- Holds apart the inner rings of two angular contact bearings, 20 x 37 x 9, mounted back to back on a router spindle.
- Shaft: 20.002 mm nominal, turning at up to 24,000 rpm with the spacer.
- The inner rings stand 10 mm apart. A locknut clamps rings and spacer against a 24 mm shaft shoulder.
- A still spacer between the outer rings has a 33 mm bore and is 9.994 mm long.
- The bearings grip the shaft by 0.001 to 0.003 mm, which adds to their preload.
- 3,000 needed yearly.

This ring sets the preload through its length, and its faces decide whether the bearings sit square. It is turned from C45 tube, then its bore and faces are ground.

The length is 10 mm. The faces are ground as a pair with the outer spacer, because the 0.006 mm difference between the two matters more than either length. The shorter outer spacer takes off the preload that the grip on the shaft adds. Face run-out is held to 0.003 mm; a tilted face would bend the shaft as the nut pulls up.

The bore is 20.01 mm, so the spacer slides on and is located by its faces alone. The 24 mm outside matches the shaft shoulder, so both bearings are clamped over the same width. It leaves 4.5 mm a side to the still spacer.

CAD program (CadQuery, mm):

```python
"""Inner spacer."""

import cadquery as cq

SLIP = 0.01
FRONT_BEARING = (20, 37, 9)
SPACER_L = 10
INNER_LAND = 24
INNER_SPACER = (FRONT_BEARING[0] + SLIP, INNER_LAND)


def plain_ring(inner, outer, length):
    return cq.Workplane("XY").circle(outer / 2).circle(inner / 2).extrude(length)


result = plain_ring(*INNER_SPACER, SPACER_L)
```
